This is the outer half of a drawing toy's right upper arm, which a parent plugs into the link on the body. Datum: shoulder axis at the link's mid-height; x outward along the link, y rearward, z up; mm.

- Link's face at x 63.7. Its socket is 6.2 deep, 9.9 wide and 4.6 high at the mouth, top and bottom closing by 7° each. Above is a keyway 2.7 wide, up to z 5.3.
- A separate ABS flange, 2.3 thick, 10.4 bore, sits on the arm at x 64.0 to 66.3. A nut with a 12 hole, put on first, pulls on it.
- Elbow at (82.5, -51.5): the forearm turns below. Its top is at z -2.9, with a 6.2 hole through a 2.2 floor. A 2.3 x 5 screw with an 8 flange holds it from below.
- Body: radius 55 about (-19, -25). The arm swings 45° forward and 25° back.
- 10 N up or down at the elbow, no play in roll.
- 100,000 a year.

A press at the elbow twists the arm's root, because the elbow lies 51.5 mm to the side of the link's line. The root and the bar therefore have to be strong in torsion. I use a solid ABS bar, 11 x 5.6 mm with round flanks, parted in its middle plane so that no slide is needed.

The bar leaves the link straight, bends forward from x 68 at 21.5 mm radius through 104°, and runs on to the elbow, outside the body. Two flutes underneath are only 1 mm deep, to save the torsional strength.

The plug is a wedge that seats on the socket's sloping faces, which takes out the roll play. At the link's face it is 9.6 x 4.6 mm; 10 N gives about 19 MPa there, around half of ABS's yield. One fin on top stops it going in upside down. Behind it is a 10.6 mm seat, 0.1 mm a side too large for the flange, so that the flange can be welded on.

At the elbow a 6 mm pin, 2.4 mm long, passes the forearm's 2.2 mm floor and leaves it free when the screw is tight.

The model, in build123d:

```python
"""Right curved arm."""

import math
from build123d import *

DRAFT = 1  # degrees, on faces that show
RIB_DRAFT = 0.6  # degrees, on ribs, posts and bores
LEAD_IN = 0.4
LAP = 0.1  # end play between faces that turn on each other
SHOULDER_X, SHOULDER_Y = 19, 25
ELBOW_X, ELBOW_Y = 101.5, -26.5
BAR_W, BAR_T = 11, 5.6
GROOVE_W, GROOVE_Y, GROOVE_DEPTH = 2.2, 1.8, 1  # two flutes under each bar of the arm set; shallow, since the bars work in torsion
BLEND_R = 2.5  # where a bar runs into an eye
BEND_X, BEND_R = 68, 21.5  # where the curved arm starts to bend, from the shoulder
EYE_D = 18
PIN_D = 6
EYE_FLOOR = 2.2
JOINT_X = 63.7
SOCKET_DEPTH = 6.2
BLADE_W = 9.6
BLADE_T = 4.6
BLADE_WEDGE = 7
FIN_T, FIN_REACH = 2.4, 5  # on top only, so that an arm can't be coupled upside down
FLANGE_BORE = 10.6
FLANGE_T = 2.3
FLANGE_GAP = 0.3
LIP_BORE = 12
ELBOW_SCREW = (2.3, 5, 1.85, 8, 0.6)  # thread, length, pilot hole, flange, its thickness
UPPER_ARM = (ELBOW_X - SHOULDER_X, ELBOW_Y - SHOULDER_Y)
FLANGE_X = JOINT_X + FLANGE_GAP
ON_FLOOR = (Align.CENTER, Align.CENTER, Align.MIN)


def lean(height, angle=RIB_DRAFT):
    """What a drafted face gains over that height."""
    return abs(height) * math.tan(math.radians(angle))


def polar(radius, angle, centre=(0, 0)):
    return centre[0] + radius * math.cos(math.radians(angle)), centre[1] + radius * math.sin(math.radians(angle))


def round_post(places, root, tip, d, draft=RIB_DRAFT, mode=Mode.ADD, plane=Plane.XY):
    """Round posts or holes along the plane's normal, d across at the tip and wider at the root."""
    way = math.copysign(1, tip - root)
    with Locations(*[Plane(plane.from_local_coords((x, y, root)), plane.x_dir, plane.z_dir * way) for x, y in places]):
        if draft:
            Cone(d / 2 + lean(tip - root, draft), d / 2, abs(tip - root), align=ON_FLOOR, mode=mode)
        else:
            Cylinder(d / 2, abs(tip - root), align=ON_FLOOR, mode=mode)


def bore(places, mouth, floor, d, lead_in=LEAD_IN, plane=Plane.XY):
    """Cored holes with a lead-in at the mouth."""
    round_post(places, mouth, floor, d, 0, Mode.SUBTRACT, plane)
    if lead_in:
        round_post(places, mouth, mouth + math.copysign(lead_in, floor - mouth), d, 45, Mode.SUBTRACT, plane)


def turned(points, plane=Plane.XZ, axis=Axis.Z, mode=Mode.ADD):
    """Revolves a polygon; a third number on a corner rounds it, or if negative chamfers it."""
    with BuildSketch(plane) as profile:
        Polygon(*[p[:2] for p in points], align=None)
        for x, y, radius in (p for p in points if len(p) == 3):
            (fillet if radius > 0 else chamfer)(profile.vertices().sort_by_distance((x, y, 0))[0], abs(radius))
    revolve(profile.sketch, axis, mode=mode)


def bar_section(plane):
    """The links' section, with round flanks."""
    with BuildSketch(plane) as section:
        SlotOverall(BAR_W, BAR_T)
    return section.sketch


def groove_section(plane, y):
    with BuildSketch(plane) as section:
        with Locations((y, -BAR_T / 2)):
            Trapezoid(GROOVE_W, 2 * GROOVE_DEPTH, 90 - 3 * DRAFT)
    return section.sketch


def blends(radius):
    """The two blends of a bar that leaves an eye of that radius along +X."""
    y = BAR_W / 2 + BLEND_R
    x = math.sqrt((radius + BLEND_R) ** 2 - y**2)
    with BuildPart() as blend:
        with BuildSketch(Plane.YZ.offset(x)) as flank:
            SlotOverall(BAR_W, BAR_T)
            split(bisect_by=Plane.YZ.offset(GROOVE_Y / 2))
        revolve(flank.sketch, Axis((x, y, 0), (0, 0, -1)), math.degrees(math.atan2(x, y)) - 4)
        Cylinder(radius - 1, 2 * BAR_T, mode=Mode.SUBTRACT)
        mirror(about=Plane.XZ)
    return blend.part


def blade(root, tip, play=0):
    """The wedge of the arm's plug, or with play at its sides the socket for it. It is BLADE_T thick at the link's face."""
    with BuildPart() as wedge:
        for x in (root, tip):
            with BuildSketch(Plane.YZ.offset(x)):
                RectangleRounded(BLADE_W + play - 2 * lean(1, DRAFT) * (JOINT_X - x), BLADE_T - 2 * lean(1, BLADE_WEDGE) * (JOINT_X - x), 1)
        loft()
    return wedge.part


side = 1

centre, elbow = (BEND_X, -side * BEND_R), (UPPER_ARM[0], side * UPPER_ARM[1])
span = math.dist(centre, elbow)
bend = 90 - math.degrees(math.atan2(UPPER_ARM[1] + BEND_R, UPPER_ARM[0] - BEND_X) + math.acos(BEND_R / span))
on_bend = lambda angle: polar(BEND_R, side * (90 - angle), centre)
towards_elbow = lambda short: Vector(elbow) + (Vector(on_bend(bend)) - Vector(elbow)).normalized() * short
lap = -side * BAR_T / 2
with BuildPart() as arm:
    with BuildLine() as path:
        Line((FLANGE_X + FLANGE_T + 0.5, 0), on_bend(0))
        ThreePointArc(on_bend(0), on_bend(bend / 2), on_bend(bend))
        Line(on_bend(bend), towards_elbow(EYE_D / 2 - 2.2))
    sweep(bar_section(Plane.YZ.offset(FLANGE_X + FLANGE_T + 0.5)), path.wire())
    with Locations(Pos(*elbow) * Rot(0, 0, 180 - side * bend)):
        add(blends(EYE_D / 2))
    with BuildLine() as groove:
        ThreePointArc(on_bend(0), on_bend(bend / 2), on_bend(bend))
        Line(on_bend(bend), towards_elbow(EYE_D / 2 + 1))
    for y in (-GROOVE_Y, GROOVE_Y):
        sweep(groove_section(Plane.YZ.offset(BEND_X), y), groove.wire(), mode=Mode.SUBTRACT)
    # Elbow eye; it is cored from the lap, and carries the pin
    eye = Plane.XY.shift_origin((*elbow, 0))
    turned([(0, -lap), (EYE_D / 2 - 0.05, -lap, -0.3), (EYE_D / 2, 0), (EYE_D / 2 - 0.05, lap), (EYE_D / 2 - 1.8, lap), (EYE_D / 2 - 1.9, -lap / 4), (PIN_D / 2 + 1.1, -lap / 4), (PIN_D / 2 + 1, lap),
            (PIN_D / 2, lap), (PIN_D / 2, lap - side * (EYE_FLOOR + 2 * LAP - 0.3)), (PIN_D / 2 - 0.3, lap - side * (EYE_FLOOR + 2 * LAP)), (0, lap - side * (EYE_FLOOR + 2 * LAP))],
           Plane(eye.origin, x_dir=(1, 0, 0), z_dir=(0, -1, 0)), Axis(eye.origin, (0, 0, 1)))
    bore([elbow], lap - side * (EYE_FLOOR + 2 * LAP), -lap / 3, ELBOW_SCREW[2], 0.3)
    # Seat and shoulder for the flange, and the plug: a wedge with one fin
    shoulder, tip = FLANGE_X + FLANGE_T, JOINT_X - SOCKET_DEPTH + 2 * FLANGE_GAP
    turned([(FLANGE_X - 0.1, 0), (FLANGE_X, FLANGE_BORE / 2), (shoulder, FLANGE_BORE / 2), (shoulder, (LIP_BORE - 0.4) / 2), (shoulder + 1, (LIP_BORE - 0.4) / 2), (BEND_X - 0.2, 0)], Plane.XY, Axis.X)
    add(blade(FLANGE_X + 0.1, tip))
    with BuildSketch(Plane.XZ) as fin:
        Polygon((tip + 0.2, 0), (FLANGE_X + 0.1, 0), (FLANGE_X + 0.1, FIN_REACH), (tip + 0.8, FIN_REACH), (tip + 0.3, FIN_REACH - 0.5), align=None)
    extrude(fin.sketch, amount=FIN_T / 2, both=True)

result = arm.part
```
